A walker's user stands between two side frames, enters from the rear and leans forward on a trunk pad. We need the member that carries this pad and ties the two sides together at chest height.

All axes lie in one horizontal plane. x = 0 is the middle of the machine; y runs to the rear. At the back, a 28 mm round stub from each side frame lies along x at y = 425 and ends at x = ±172. Two cross tubes a side, at y = 100 and 290, come in from the side frames and are welded to your member's outside at x = ±204. The pad's two steel tabs are welded to its rear-facing side at y = 59, x = ±85. They hang down, and the pad's middle lies 48 mm below the plane of the axes.

If the user falls against the pad, it takes 900 N forward, half through each tab. The pad is 294 mm wide and must fit between the sides. Indoors, wiped daily; 300 a year.

The rear has to stay open and everything else lies in one plane, so a single U of tube does the job: across the front at y = 45, then back along x = ±190 to the two stubs. One bent piece needs no welds at the front corners.

I use 28 × 2 mm S235 tube. Between the corners, 450 N at each tab, 105 mm from the side run, gives 47 N m, or about 48 MPa in the plain tube. The pad's middle is 48 mm below the tube, so each tab also twists it with 22 N m, or 11 MPa of shear. Together that makes about 51 MPa, against a yield of 235 MPa. Higher grades would add nothing.

The two bends have a 42 mm radius. Inside, 352 mm stay clear between the legs of the U, enough for the 294 mm pad. Both rear ends are coped to 28 mm, so they sit round the stubs and can be welded all round without filler pieces. There are no holes: tabs and cross tubes are welded to the plain skin.

The model, in FreeCAD:

```python
"""Chest bow."""

import FreeCAD as App
import Part
from FreeCAD import Vector

LEFT, RIGHT = 1, -1
SIDES = (LEFT, RIGHT)
TUBE, WALL = 28, 2
HORN = 7  # a coped end stops this short of its mate's axis
TIGHT_RADIUS = 42
STUB_REAR = 425
CHEST_X, CHEST_Y = 190, 45

X = Vector(1, 0, 0)
Y = Vector(0, 1, 0)
Z = Vector(0, 0, 1)
CHEST_COPES = [(Vector(s * CHEST_X, STUB_REAR, 0), X * s, TUBE) for s in SIDES]


def ring(at, way):
    """The tube's section at a point, facing along way."""
    outer, inner = [
        Part.Face(Part.Wire(Part.Circle(at, way, r).toShape()))
        for r in (TUBE / 2, TUBE / 2 - WALL)
    ]
    return outer.cut(inner).Faces[0]


def bore(tube, holes, length=2 * TUBE):
    """Cross holes or copes, cut from the tube."""
    for at, way, d in holes:
        tube = tube.cut(Part.makeCylinder(d / 2, length, at - way * (length / 2), way))
    return tube


bend_x = CHEST_X - TIGHT_RADIUS
bend_y = CHEST_Y + TIGHT_RADIUS
leg_end = STUB_REAR - HORN

# the cross piece, then a leg and a bend on each side
cross = ring(Vector(bend_x, CHEST_Y, 0), -X).extrude(X * (-2 * bend_x))
pieces = []
for s in SIDES:
    pieces.append(ring(Vector(s * CHEST_X, leg_end, 0), -Y).extrude(Y * (bend_y - leg_end)))
    pieces.append(ring(Vector(s * CHEST_X, bend_y, 0), -Y).revolve(Vector(s * bend_x, bend_y, 0), Z * -s, 90))

tube = cross.multiFuse(pieces).removeSplitter()
result = bore(tube, CHEST_COPES)
Part.show(result)
```
